In a water cannon the supply arrives on the vertical pan axis and has to enter the barrel's joint along the level tilt axis, from the side. This piece leads it there.

From the centre of the inlet face (x sideways, z toward the crown):
- Outlet face at x 79.5, z 134, facing back toward the pan axis.
- Each face takes a 76 mm housing with a 44 mm pilot, 3 mm long, and a face O-ring that needs 2 mm more. Four M5 screws at (±20.5, ±26.5) reach 12 mm in; the 20.5 runs along x at the inlet, and square to x and z at the outlet.
- A drum of 84 mm radius turns about the outlet axis, out to x 35.5.
- Cover: from x 109 to 126 only ±28 mm is free, at outlet height.

Load and duty:
- 5 L/s with little loss; 1.6 MPa test pressure.
- 70 N m bending from a hand on the nozzle.
- Water may stand inside. 800 a year.

The way out and back needs three bends in little room, which suits a casting with a sand core. A356 pours well and takes threads; an epoxy coat inside and out protects it from standing water.

The bore is 27 mm, so 5 L/s flows at 8.7 m/s. The first bend turns 80° on a 22 mm radius, to stay on the inlet side of the drum. The pipe passes it with 1.9 mm to spare, so each casting is gauged there. A wide 55 mm bend leads into the riser, and a 20 mm one turns inward to the outlet.

The outside is 36 mm, a 4.5 mm wall. Pressure needs little of it: 1.6 × 27 / 9 = 5 MPa. Bending gives 70,000 / 3,130 = 22 MPa, still low.

Both flanges are 12 mm thick to give the M5 screws their full reach, and are milled flat with a recess 44 mm wide and 5 mm deep.

The model, in CadQuery:

```python
"""S bend."""

import math
import cadquery as cq

PLATE = 3.04


def sin(angle):
    return math.sin(math.radians(angle))


def cos(angle):
    return math.cos(math.radians(angle))


def tan(angle):
    return math.tan(math.radians(angle))


def corners(x, y):
    return [(x, y), (-x, y), (-x, -y), (x, -y)]


TILT_Z = 351
SEAL_GAP = 2
SLEEVE_D = 76
SLEEVE_L = 40
PILOT_D = 44
PILOT_L = 3
SWIVEL_SCREWS = corners(20.5, 26.5)
MOUNT = 14  # from PAN_WORM_Z to the underside of the plate that the inlet's housing stands on
PAN_WORM_Z = 160
CHASSIS_Z = PAN_WORM_Z + MOUNT
DECK_Z = CHASSIS_Z + PLATE
PIPE_D, PIPE_BORE, BEND_FLANGE, PILOT_DEPTH = 36, 27, 12, PILOT_L + SEAL_GAP
BEND_Z = DECK_Z + SLEEVE_L
ELBOW_RIGHT = 33
COLLAR_L = 6.5
SWIVEL_X = ELBOW_RIGHT + COLLAR_L
BEND_X, BEND_H = SWIVEL_X + SLEEVE_L, TILT_Z - BEND_Z
BEND_RADII, BEND_TURN = (22, 55, 20), 80
BEND_OUTLET = cq.Plane(origin=(BEND_X, 0, BEND_H), xDir=(0, 1, 0), normal=(1, 0, 0))


def bend_pipe(diameter, past=0):
    """The S-bend's water way: from the inlet out under the drum, up inside the cover's side, and in along the tilt axis."""
    first, second, third = BEND_RADII
    riser = BEND_X + PILOT_DEPTH + third
    start = cq.Vector(first * (1 - cos(BEND_TURN)), 0, PILOT_DEPTH + first * sin(BEND_TURN))
    slope = cq.Vector(sin(BEND_TURN), 0, cos(BEND_TURN))
    knee = start + slope * ((riser - second * (1 - cos(BEND_TURN)) - start.x) / slope.x)
    way = (
        cq.Workplane("XZ")
        .moveTo(0, -past)
        .lineTo(0, PILOT_DEPTH)
        .tangentArcPoint((start.x, start.z), relative=False)
        .lineTo(knee.x, knee.z)
        .tangentArcPoint((riser, knee.z + second * sin(BEND_TURN)), relative=False)
        .lineTo(riser, BEND_H - third)
        .tangentArcPoint((riser - third, BEND_H), relative=False)
        .lineTo(BEND_X - past, BEND_H)
        .wire()
    )
    return cq.Workplane("XY", origin=(0, 0, -past)).circle(diameter / 2).sweep(way)


def bend_flange():
    """A flange of the S-bend; its back leans away from the parting."""
    lean, half = SLEEVE_D / 2 * tan(1.5), SLEEVE_D / 2
    neck = (
        cq.Workplane("XZ", origin=(0, 0, BEND_FLANGE - 1))
        .polyline([(0, 0), (PIPE_D / 2 + 7, 0), (PIPE_D / 2 - 4, 9), (0, 9)])
        .close()
        .revolve(360, (0, 0), (0, 1))
    )
    return (
        cq.Workplane("YZ")
        .polyline([(-half, 0), (half, 0), (half, BEND_FLANGE), (0, BEND_FLANGE + lean), (-half, BEND_FLANGE)])
        .close()
        .extrude(half + 1, both=True)
        .intersect(cq.Workplane("XY").cylinder(4 * BEND_FLANGE, half))
        .union(neck)
    )


flange = bend_flange()
screws = cq.Workplane("XY").pushPoints(SWIVEL_SCREWS).circle(2.5).extrude(BEND_FLANGE + 2)
pilot = (
    cq.Workplane("XZ")
    .polyline([
        (0, 0),
        (PILOT_D / 2 + 0.5, 0),
        (PILOT_D / 2, 0.5),
        (PILOT_D / 2, PILOT_DEPTH),
        (0, PILOT_DEPTH),
    ])
    .close()
    .revolve(360, (0, 0), (0, 1))
)
port = pilot.union(screws)

result = (
    bend_pipe(PIPE_D)
    .union(flange)
    .union(flange.rotate((0, 0, 0), (0, 1, 0), 90).translate((BEND_X, 0, BEND_H)))
    .cut(bend_pipe(PIPE_BORE, 1))
    .cut(port)
    .cut(cq.Workplane(obj=port.val().moved(BEND_OUTLET.location)))
)
```
